The top body of a camera quadcopter floats on soft dampers and carries the camera, video unit and antennas.

From the middle of the main plate's top face (x left, y aft, z up):
- Five damper necks, 4.2 mm diameter and 1.6 mm long, from z = 21, at (±6.3, -56.6), (±25.7, 0), (0, 36.6).
- Camera holder 20 mm wide at the nose. M2 pivot at y -48.3, z 26.3; M2 clamp screw 16 mm away, swinging from 30° to 3° aft of vertical. A tilting hood clamps from outside, with pads reaching in to x = ±11.5.
- Video unit (6 W) on two bars, outer faces at x = ±16.7, M2 threads at y ±5.5, z 37.2. USB-C plug 12.35 x 6.5, with rounded corners, enters from the left at y 0.9, z 31.
- One soft antenna mount on the centreline, y 27 to 45, or two side antennas with 3.1 mm stems.
- Loads: 20 N back on the lens, 20 N lift.
- 10,000 a year.

A closed shell with thin walls that gets knocked suits polycarbonate, injection moulded. The room under the roof draws downward, the gap between the cheeks and the tail slot upward, all with 0.6° of draft; a slide on each side forms the windows, recesses and screw holes.

The nose splits into two cheeks, 20 mm apart inside and 3.2 mm thick at the foot. Round the clamp slot they are recessed to 1.3 mm, so that the hood's pads sink in. The slot is an arc of 27° at 16 mm radius.

The flanks are 1.5 mm thick. Their window reaches from z = 26.2 to 34.4 and so clears the USB plug, which spans 27.75 to 34.25. Screw heads sit on flat-bottomed seats, which don't wedge the plastic apart.

The roof is 1.1 mm thick with a 1.8 mm spine. A 6.8 x 14.3 mm opening and five vents let out the video unit's heat. Lugs 1.6 mm thick fit the damper necks, and a stirrup under the tail slot reaches the rear one. Two ears with 3.2 mm channels take the side antennas.

The part in FreeCAD (millimetres):

```python
"""Canopy."""

import math

import FreeCAD as App
import Part
from FreeCAD import Vector

SIDES = (1, -1)
DRAFT = 0.6
M2_CLEAR = 2.2
WAFER_D, WAFER_H = 4.0, 0.5                 # flush head; its seat is flat, so as not to wedge polycarbonate
LUG_LOW, LUG_T, LUG_R, LUG_SLIT = 21.0, 1.6, 4.7, 1.0
NECK_D = 4.2
FRONT_DAMPER, SIDE_DAMPER, REAR_DAMPER = (6.3, -56.6), (25.7, 0), (0, 36.6)
LATCH_AT = [(s * SIDE_DAMPER[0], 0) for s in SIDES]
DAMPER_AT = [*((s * FRONT_DAMPER[0], FRONT_DAMPER[1]) for s in SIDES), *LATCH_AT, REAR_DAMPER]
CANOPY_WALL, CHEEK_IN, CHEEK_OUT, RECESS_X, FLANK_IN, FLANK_OUT = 1.4, 10.0, 13.2, 11.5, 16.9, 18.4
CANOPY_PLAN = [(CHEEK_OUT, -67), (CHEEK_OUT, -25.5, 4), (FLANK_OUT, -19.5, 4), (FLANK_OUT, 19, 4.5), (11.4, 22, 1.5), (7, 53.5, 4), (4, 57.5, 1.5)]
CANOPY_ROOM = [(11.6, -27.8), (11.6, -25, 4), (FLANK_IN, -18.9, 2.5), (FLANK_IN, 18, 3), (10.1, 21, 2.5), (5.75, 53, 3), (3.4, 56.2, 0.8)]
ROOF = [(-21, 47.6), (13, 44.7, 55), (60, 26.3)]
CHEEK_TOP = [(-57.6, 46, 3.5), (-45, 46.6, 20), (-25, 46.6, 8)]
CHIN, CHEEK_BEVEL = (-65.3, 28, 4), 0.8
SHOULDER_SILL = 35.2
SILL = [(-58.5, LUG_LOW, 1), (-38.8, LUG_LOW, 3.5), (-34.2, 31.5, 4), (-27.5, 35.2, 5), (-20, 35.8, 5), (-6.2, LUG_LOW), (6.2, LUG_LOW), (15, 26, 16), (20, SHOULDER_SILL, 1), (25, SHOULDER_SILL, 5), (60, 22.8)]
SPINE_R, SPINE_X, SPINE_Y, SPINE_STEP = 52.5, 58.0, -3.0, 0.7
SCOOP_X, SCOOP_Y, SCOOP_FLAT, SCOOP_R, SCOOP_FLOOR = 56.3, -2.5, 41.8, 7.0, 41.2
BROW_Y, BROW, BROW_W = -27.5, [(-29, 43.4), (-23.6, 48)], 7.2
VENTS, VENT_W, VENT_PITCH, VENT_Y = 5, 1.5, 2.7, (-26.2, -20.5)
ROOF_WINDOW = [(3.4, -6.8, 2), (3.4, 7.5, 2)]
TAIL_SLOT = [(4.1, 27, 3.9), (3.5, 51.6, 3.3)]
TAIL_BEVEL, SLOT_BEVEL, LUG_BLEND = 0.8, 0.5, 1.2
STIRRUP_L, STIRRUP_W = 8.4, 10.4
CHEEK_WINDOW = [(-53.9, 43.2, 0.9), (-49.8, 33.5, 3), (-56.7, 23.6, 1), (-59.2, 23.6, 1), (-60.9, 27.2, 2)]
CHEEK_RECESS = [(-51.6, 44.4, 1.2), (-47.5, 33.2, 4), (-53.9, 24, 1.6), (-42, 24, 2.5), (-34.9, 39.5, 2.5), (-37.3, 45.2, 1.2)]
FLANK_WINDOW = [(-10.3, 34.4, 0.3), (-3.4, 26.2, 1), (3.4, 26.2, 2), (9.2, 29.2, 9), (12.3, 34.4, 0.3)]
BIND_HOLE, BIND_SIZE = (7.4, 25.4), (1.5, 1.2)
FLANK_SCREW_Y, FLANK_SCREW_Z = 5.5, 37.2
EAR_ROOT, EAR_YAW, EAR_PITCH, EAR_AXIS_Z, EAR_BORE, EAR_W = (12.1, 20), 15, 32, 34.5, 3.2, 6.2
EAR_TOP = [(-1, 40.6), (3.5, 41.6), (5.3, 40.8), (5.6, 39.2), (11.4, 42.6), (12, 45), (15.7, 47.2)]
EAR_BOTTOM = [(-1, 35.3), (7, 35.3), (13.9, 37.6), (15.7, 47.2)]
EAR_CHANNEL = (5.3, 11.6)
PIVOT_Y, PIVOT_Z, CAMERA_SCREWS, TILT, TILT_TRAVEL = -48.3, 26.3, 16.0, 30, 27
CLAMP_Y = PIVOT_Y + CAMERA_SCREWS * math.sin(math.radians(TILT))
SPARE_HOLE = (-44.3, 35.1, 1.8)
CLAMP_PAD = [(-1.8, 3), (2.2, 0.7), (2.2, -5.4, 1.9), (-1.8, -5.4, 1.9)]   # inside each leg, from the clamp screw; it bears on the floor of the cheek's recess

X, Z = Vector(1, 0, 0), Vector(0, 0, 1)


def outline(points, place, grow=0):
    """A closed outline through (u, v) or (u, v, corner radius), its sides moved out by grow."""
    corners = [Vector(p[0], p[1], 0) for p in points]
    radii = [p[2] if len(p) > 2 else 0 for p in points]
    if sum(a.x * b.y - a.y * b.x for a, b in zip(corners, corners[1:] + corners[:1])) < 0:
        corners.reverse()
        radii.reverse()
    stops = []
    for before, corner, after, radius in zip(corners[-1:] + corners[:-1], corners, corners[1:] + corners[:1], radii):
        a, b = (corner - before).normalize(), (after - corner).normalize()
        turn = a.x * b.y - a.y * b.x
        corner = corner + (a - b) * (grow / turn)
        if radius:
            radius += grow if turn > 0 else -grow
            reach = radius * abs(turn) / (1 + a.dot(b))
            middle = corner + (b - a).normalize() * (math.hypot(radius, reach) - radius)
            stops.append([corner - a * reach, middle, corner + b * reach])
        else:
            stops.append([corner])
    stops = [[place.multVec(p) for p in stop] for stop in stops]
    edges = []
    for last, stop in zip(stops[-1:] + stops[:-1], stops):
        edges.append(Part.LineSegment(last[-1], stop[0]).toShape())
        if len(stop) > 1:
            edges.append(Part.Arc(*stop).toShape())
    return Part.Wire(edges)


def offset(place, distance):
    """A plane moved along its normal."""
    return place * App.Placement(Vector(0, 0, distance), App.Rotation())


def prism(points, place, height, taper=0):
    """An outline extruded along its plane's normal; a positive taper narrows it."""
    base = outline(points, place)
    if not taper:
        return Part.Face(base).extrude(place.Rotation.multVec(Vector(0, 0, height)))
    top = outline(points, offset(place, height), -height * math.tan(math.radians(taper)))
    return Part.makeLoft([base, top], True, True)


def both(half):
    """Half an outline and its mirror image."""
    return [*half, *((-p[0], *p[1:]) for p in reversed(half))]


def rounded(x, y, length, width, radius):
    """Corners of a rounded rectangle about (x, y)."""
    u, v = length / 2, width / 2
    return [(x - u, y - v, radius), (x + u, y - v, radius), (x + u, y + v, radius), (x - u, y + v, radius)]


def plane(origin, x_dir, z_dir):
    return App.Placement(origin, App.Rotation(x_dir, z_dir.cross(x_dir), z_dir, "ZXY"))


def level(z):
    return plane(Vector(0, 0, z), X, Z)


def side(x):
    return plane(Vector(x, 0, 0), Vector(0, 1, 0), X)


def front(y):
    return plane(Vector(0, y, 0), X, Vector(0, -1, 0))


def mirrored(shape):
    return shape.mirror(Vector(0, 0, 0), X)


def lean(z):
    """What the draft takes off a canopy wall at height z."""
    return (z - LUG_LOW) * math.tan(math.radians(DRAFT))


def under_roof(drop):
    """All that lies more than drop below the spine."""
    points = [(-70, 0), (-70, ROOF[0][1] - drop), *((p[0], p[1] - drop, *p[2:]) for p in ROOF), (ROOF[-1][0], 0)]
    return prism(points, side(-20), 40)


def scoop(s, grow):
    """The hollow of one shoulder."""
    floor, radius = SCOOP_FLOOR - grow, SCOOP_R + grow
    profile = outline([(0, floor), (SCOOP_FLAT + radius, floor, radius), (SCOOP_FLAT + radius, 56), (0, 56)], front(0))
    hollow = Part.Face(profile).revolve(Vector(0, 0, 0), Z, 360)
    place = App.Placement(Vector(s * SCOOP_X, SCOOP_Y, 0), App.Rotation(Z, 90 - 90 * s))
    return hollow.transformed(place.toMatrix())


def brow(grow):
    """The slope down to the camera that carries the vents."""
    (y0, z0), (y1, z1) = BROW
    slope = prism([(y0 + grow, z0 - grow), (y1 + grow, z1 - grow), (y1 + grow, 52), (y0 + grow, 52)], side(-14), 28)
    return slope.common(prism(both([(BROW_W + 3.2 + 2 * grow, y0), (BROW_W + 2 * grow, y1 + 2 * grow)]), level(40), 12, taper=-2))


TAIL_SLOPE = Vector(0, ROOF[2][0] - ROOF[1][0], ROOF[2][1] - ROOF[1][1]).normalize()
TAIL_PLANE = plane(Vector(0, *ROOF[1][:2]) + TAIL_SLOPE * 22.3, X, X.cross(TAIL_SLOPE))


def on_tail(half, depth, height, taper=0):
    """An outline seen from above, extruded from a depth under the tail's sloping roof."""
    place = offset(TAIL_PLANE, -depth)
    return prism(both([(x, (y - place.Base.y) / TAIL_SLOPE.y, *r) for x, y, *r in half]), place, height, taper)


def tail_slot():
    return prism(both([(x - 0.2, y, r - 0.2) for x, y, r in TAIL_SLOT]), level(LUG_LOW + LUG_T), 22, taper=-DRAFT)


def canopy_room():
    """The space under the roof."""
    room = prism(both(CANOPY_ROOM), level(LUG_LOW), 28, taper=DRAFT)
    room = room.common(under_roof(SPINE_STEP + 1.1))
    for s in SIDES:
        room = room.cut(scoop(s, CANOPY_WALL))
    room = room.cut(brow(1.0))
    room = room.cut(prism(both([(x + 1.1, y + dy, r + 1.1) for (x, y, r), dy in zip(TAIL_SLOT, (-1.3, 1.3))]), level(LUG_LOW), 22, taper=-DRAFT))
    room = room.fuse(prism(both([(FLANK_IN - 0.2, 12), (FLANK_IN - 0.2, 23)]), level(LUG_LOW), SHOULDER_SILL - LUG_LOW, taper=DRAFT))
    return room.removeSplitter()


def camera_gap():
    """The space between the cheeks."""
    return prism(both([(CHEEK_IN, -70), (CHEEK_IN, BROW_Y)]), level(LUG_LOW), 30, taper=-DRAFT)


EAR_X = Vector(math.sin(math.radians(EAR_YAW)), math.cos(math.radians(EAR_YAW)), 0)
EAR_Z = Vector(math.cos(math.radians(EAR_YAW)), -math.sin(math.radians(EAR_YAW)), 0)
EAR_PLANE = plane(Vector(*EAR_ROOT, 0), EAR_X, EAR_Z)


def ear_channel(start, end, way):
    """The antenna's bore between two stations of the ear, opened upward (1) or downward (-1)."""
    r, rise = EAR_BORE / 2, math.tan(math.radians(EAR_PITCH))
    place = plane(EAR_PLANE.multVec(Vector(start, EAR_AXIS_Z + start * rise, 0)), EAR_Z, EAR_X * -1)
    section = outline(both([(r, -way * r * 1.15, r * 0.95), (r + 0.25, way * 14)]), place)
    return Part.Face(section).extrude((EAR_X + Z * rise) * (end - start))


def ear_prism():
    """The left ear seen from above, with its draft."""
    plan = plane(EAR_PLANE.multVec(Vector(0, EAR_BOTTOM[0][1], 0)), EAR_X, Z)
    half = EAR_W / 2
    return prism([(-2, -half - 1.8), (4.9, -half), (18, -half), (18, half), (-2, half)], plan, 14, taper=1)


def ear():
    """Left holder for the second kind of antenna."""
    holder = prism([*EAR_TOP, *EAR_BOTTOM[-2::-1]], offset(EAR_PLANE, -6), 12)
    holder = holder.common(ear_prism())
    for start, end, low in ((11.5, 18, 1.9), (-2, 5.5, 3.8)):
        slope = math.radians(EAR_PITCH if start > 0 else 0)
        origin = EAR_PLANE.multVec(Vector(start, EAR_TOP[5][1] if start > 0 else EAR_TOP[1][1], 0))
        along = EAR_X * math.cos(slope) + Z * math.sin(slope)
        back = 2 if start > 0 else 0
        for s in SIDES if start > 0 else (1,):
            corner = [(s * 1.2, 0.6), (s * (EAR_W / 2 + 2), -low * 2), (s * 8, -low * 2), (s * 8, 0.6)]
            holder = holder.cut(prism(corner, plane(origin - along * back, EAR_Z, along * -1), -(end - start + back)))
    return holder


def ear_openings():
    """What the cavity and what the core take out of the left ear."""
    a, b = EAR_CHANNEL
    return [ear_channel(a, b, 1), ear_channel(-3.5, a + 0.1, -1), ear_channel(b - 0.1, 18, -1)]


def tilt_slot(place):
    def at(radius, angle):
        angle = math.radians(angle)
        return Vector(PIVOT_Y + radius * math.cos(angle), PIVOT_Z + radius * math.sin(angle), 0)

    r, start, end = M2_CLEAR / 2, 90 - TILT, 90 - TILT + TILT_TRAVEL
    inner, outer, middle = CAMERA_SCREWS - r, CAMERA_SCREWS + r, (start + end) / 2
    first, last = math.radians(start), math.radians(end)
    start_cap = at(CAMERA_SCREWS, start) + Vector(math.sin(first), -math.cos(first), 0) * r
    end_cap = at(CAMERA_SCREWS, end) + Vector(-math.sin(last), math.cos(last), 0) * r
    arcs = [
        (at(outer, start), at(outer, middle), at(outer, end)),
        (at(outer, end), end_cap, at(inner, end)),
        (at(inner, end), at(inner, middle), at(inner, start)),
        (at(inner, start), start_cap, at(outer, start)),
    ]
    return Part.Face(Part.Wire([Part.Arc(*(place.multVec(p) for p in arc)).toShape() for arc in arcs]))


def wall_cuts():
    """Recess, windows and holes of the left cheek and flank."""
    recess = prism(CHEEK_RECESS, side(RECESS_X), 2, taper=-12)
    cuts = [recess.cut(Part.makeCone(2.6, 2.3, 2, Vector(RECESS_X, PIVOT_Y, PIVOT_Z), X))]
    # way in for the hood's pad, behind its leg
    ahead, behind = CLAMP_Y + CLAMP_PAD[0][0] - 0.2, CLAMP_Y + CLAMP_PAD[1][0] + 0.2
    cuts.append(prism([(ahead, 44), (behind, 44), (behind + 0.2, 48), (ahead - 0.2, 48)], side(RECESS_X), 2))
    cuts.append(prism(CHEEK_WINDOW, side(CHEEK_IN), 3.4, taper=-8))
    cuts.append(tilt_slot(side(CHEEK_IN - 0.5)).extrude(Vector(2.5, 0, 0)))
    cuts.append(prism(FLANK_WINDOW, side(FLANK_IN - 0.5), 2.2, taper=-6))
    for y, z, d in ((PIVOT_Y, PIVOT_Z, M2_CLEAR), SPARE_HOLE):
        cuts.append(Part.makeCylinder(d / 2, 4, Vector(CHEEK_IN - 0.5, y, z), X))
    cuts.append(prism(rounded(*BIND_HOLE, *BIND_SIZE, 0.25), side(FLANK_IN - 0.5), 4))
    x = FLANK_OUT - lean(FLANK_SCREW_Z)
    for s in SIDES:
        cuts.append(Part.makeCylinder(WAFER_D / 2 + 0.1, 2 * WAFER_H, Vector(x - WAFER_H, s * FLANK_SCREW_Y, FLANK_SCREW_Z), X))
        cuts.append(Part.makeCylinder(M2_CLEAR / 2, 2, Vector(x - 2, s * FLANK_SCREW_Y, FLANK_SCREW_Z), X))
    return cuts


def front_lug(s):
    x, y = FRONT_DAMPER
    corners = [(CHEEK_IN + 1, y + LUG_R), (x - LUG_R, y + LUG_R, 4), (x - LUG_R, y - LUG_R, 4), (CHEEK_IN - 1.2, y - LUG_R, 3), (CHEEK_IN - 0.1, y - 1.3), (CHEEK_IN + 1, y - 1.3)]
    return prism([(s * u, *rest) for u, *rest in corners], level(LUG_LOW), LUG_T)


def canopy_side():
    return prism([CHIN, *CHEEK_TOP, *ROOF, *SILL[::-1]], side(-20), 40)


def make_canopy():
    canopy = prism(both(CANOPY_PLAN), level(LUG_LOW), 28, taper=DRAFT)
    canopy = canopy.common(canopy_side())
    # spine, shoulders and brow
    for s in SIDES:
        cone = Part.makeCone(SPINE_R - 4.2, SPINE_R + 2.8, 10, Vector(0, 0, -5))
        place = App.Placement(Vector(s * SPINE_X, SPINE_Y, 44.5), App.Rotation(X, -7) * App.Rotation(Z, 90 - 90 * s))
        canopy = canopy.cut(cone.transformed(place.toMatrix()).cut(under_roof(SPINE_STEP)))
    for s in SIDES:
        canopy = canopy.cut(scoop(s, 0))
    canopy = canopy.cut(brow(0))
    # bevel along the front and top of each cheek
    root = CHEEK_OUT - 0.2 - CHEEK_BEVEL
    bevel = prism([(-70, CHIN[1]), (-25.5, CHIN[1]), (-25.5, 50), (-70, 50)], side(root), 1.4)
    bevel = bevel.cut(prism([(CHIN[0] - 3.85, CHIN[1] - 9), *CHEEK_TOP[:2], (-20, CHEEK_TOP[2][1]), (-20, CHIN[1] - 9)], side(root), 1.4, taper=45))
    canopy = canopy.cut(bevel).cut(mirrored(bevel))
    # bevels along the tail, which run out at the shoulders, and round its slot
    root, *tip = CANOPY_PLAN[-3:]
    bevel = on_tail([(FLANK_OUT, root[1] + 2), (FLANK_OUT, ROOF[-1][0])], TAIL_BEVEL + 0.3, 2)
    bevel = bevel.cut(on_tail([(root[0] + TAIL_BEVEL + 0.8, root[1] - 2), *((x + 0.2, y + 0.2, r + 1) for x, y, r in tip)], TAIL_BEVEL + 0.3, 2, taper=45))
    canopy = canopy.cut(bevel)
    canopy = canopy.cut(on_tail([(x - 0.5, y + s * 0.5, r - 0.5) for (x, y, r), s in zip(TAIL_SLOT, SIDES)], SLOT_BEVEL + 0.4, 1.5, taper=-45))
    holder = ear()
    canopy = canopy.fuse([holder, mirrored(holder)]).removeSplitter()
    canopy = canopy.cut(canopy_room()).cut(camera_gap())
    # lugs and stirrup for the dampers
    lugs = []
    for s in SIDES:
        tip = SIDE_DAMPER[0] + LUG_R
        lugs.append(front_lug(s))
        lugs.append(prism([(s * (FLANK_IN + 0.5), -6.1), (s * tip, -4.3, 4.3), (s * tip, 4.3, 4.3), (s * (FLANK_IN + 0.5), 6.1)], level(LUG_LOW), LUG_T))
        wall, top = FLANK_OUT - 0.1, LUG_LOW + LUG_T - 0.05
        blend = [(wall - 0.5, top - 0.5), (wall + 2, top - 0.5), (wall + 2, top), (wall, top, LUG_BLEND), (wall, top + 2), (wall - 0.5, top + 2)]
        lugs.append(prism([(s * x, *rest) for x, *rest in blend], front(5.7), 11.4))
    x, y = REAR_DAMPER
    stirrup = prism(both([(x + STIRRUP_W / 2, y - STIRRUP_L / 2), (x + STIRRUP_W / 2, y + STIRRUP_L / 2)]), level(LUG_LOW), 18, taper=-DRAFT)
    lugs.append(stirrup.common(under_roof(SPINE_STEP + 0.5)))
    canopy = canopy.fuse(lugs).removeSplitter()
    canopy = canopy.cut(tail_slot())
    depth = LUG_T + 2.1
    neck = Part.makeCylinder(NECK_D / 2, depth).fuse(Part.makeBox(LUG_R + 0.5, LUG_SLIT, depth, Vector(0, -LUG_SLIT / 2, 0)))
    for (x, y), heading in zip(DAMPER_AT, (180, 0, 0, 180, 90)):
        place = App.Placement(Vector(x, y, LUG_LOW - 1), App.Rotation(Z, heading))
        canopy = canopy.cut(neck.transformed(place.toMatrix()))
    # openings
    canopy = canopy.cut(prism(both(ROOF_WINDOW), level(41), 8, taper=-DRAFT))
    for i in range(VENTS):
        vent = rounded((i - (VENTS - 1) / 2) * VENT_PITCH, sum(VENT_Y) / 2, VENT_W - 0.1, VENT_Y[1] - VENT_Y[0], 0.4)
        canopy = canopy.cut(prism(vent, level(41), 8, taper=-DRAFT))
    for opening in [*wall_cuts(), *ear_openings()]:
        canopy = canopy.cut(opening).cut(mirrored(opening))
    return canopy.removeSplitter()


result = make_canopy()
Part.show(result)
```
